Inside the base of a screwdriving machine, the controller, drives, power supplies and valves, 6.3 kg with their small parts, sit on one removable piece. x is from the machine's middle, y back from its front.

- It rests on six M4 standoffs at x ±240, y 80, 400 and 600, 8 mm above the floor plate.
- Each unit has two M4 ears in line with y. Given as x, y, ear pitch: controller -140, 145, 120; contactor 130, 145, 80; terminal block 205, 145, 90; safety relay 89, 145, 100; stepper drives -190, -100, -10 and 80, 320, 120; logic supply 190, 320, 120; spindle drives -95 and 10, 500, 160; motor supply 165, 500, 195; fuse block 79, 500, 110; valves -205, 460, 110; dump valve -205, 565, 60; earth bar 240, 208, 58.
- A circuit board stands on four M3 spacers, 90 x 60 mm apart, about 20, 145.
- Units are fitted and changed from above.

The units need a flat floor with many threads, and nobody can hold a nut in the 8 mm underneath. I take 2 mm galvanised sheet, laser-cut in one go with all its holes, and press clinch nuts in from below. A thread cut in the sheet itself would have under three turns of M4.

The clinch holes are 5.4 mm for M4 and 4.2 mm for the board's M3. The nuts stand at most 2 mm below the sheet, well clear of the floor plate.

All fixings lie within x ±240 and y 80 to 600. The sheet is 500 x 540 mm, which leaves 10 mm of metal outside the outermost hole centres. Six plain 4.5 mm holes take the screws into the standoffs. With support at six points and 6.3 kg spread over it, the sheet needs no folded edges, so it stays a flat blank. The zinc protects it without painting.

CAD program (CadQuery, mm):

```python
"""Tray."""

import cadquery as cq

SIDES = (-1, 1)
CLEARANCE = {3: 3.4, 4: 4.5, 5: 5.5, 6: 6.6, 8: 9}
CLINCH = {3: (4.2, 6.3, 1.5), 4: (5.4, 7.9, 2)}

STEEL_SHEET = 2
TRAY_TOP, TRAY_HALF, TRAY_Y = 34, 250, (70, 610)
UNITS = {"Controller": (170, 110, 35, [(-140, 145)]), "Contactor": (45, 70, 50, [(130, 145)]), "Terminal block": (40, 80, 36, [(205, 145)]),
         "Stepper drive": (76, 110, 34, [(x, 320) for x in (-190, -100, -10, 80)]), "Logic supply": (97, 110, 30, [(190, 320)]),
         "Spindle drive": (90, 150, 48, [(-95, 500), (10, 500)]), "Motor supply": (124, 185, 50, [(165, 500)]),
         "Safety relay": (23, 90, 50, [(89, 145)]), "Fuse block": (30, 100, 35, [(79, 500)]), "Dump valve": (40, 50, 40, [(-205, 565)])}
VALVE_BLOCK, VALVE_BLOCK_PLACE = (56, 100, 42), (-205, 460)
BOARD_HOLES = [(x, y) for x in (-45, 45) for y in (-30, 30)]
BOARD_PLACE = (20, 145)
EARTH_BAR = (240, 208)
EARTH_BAR_SIZE = (10, 48, 10)
TRAY_SCREWS = [(s * 240, y) for s in SIDES for y in (80, 400, 600)]


def ear_screws(depth, place):
    x, y = place
    return [(x, y + s * (depth / 2 + 5)) for s in SIDES]


UNIT_SCREWS = [point for _, depth, _, places in [*UNITS.values(), (*VALVE_BLOCK, [VALVE_BLOCK_PLACE])]
               for place in places for point in ear_screws(depth, place)]
EARTH_BAR_SCREWS = ear_screws(EARTH_BAR_SIZE[1], EARTH_BAR)
BOARD_SPACERS = [(BOARD_PLACE[0] + x, BOARD_PLACE[1] + y) for x, y in BOARD_HOLES]

result = (
    cq.Workplane("XY", origin=(0, sum(TRAY_Y) / 2, TRAY_TOP - STEEL_SHEET))
    .rect(2 * TRAY_HALF, TRAY_Y[1] - TRAY_Y[0])
    .extrude(STEEL_SHEET)
    .edges("|Z")
    .fillet(4)
    .faces(">Z")
    .workplane(origin=(0, 0, TRAY_TOP))
    .pushPoints(TRAY_SCREWS)
    .hole(CLEARANCE[4])
    .pushPoints(UNIT_SCREWS + EARTH_BAR_SCREWS)
    .hole(CLINCH[4][0])
    .pushPoints(BOARD_SPACERS)
    .hole(CLINCH[3][0])
)
```
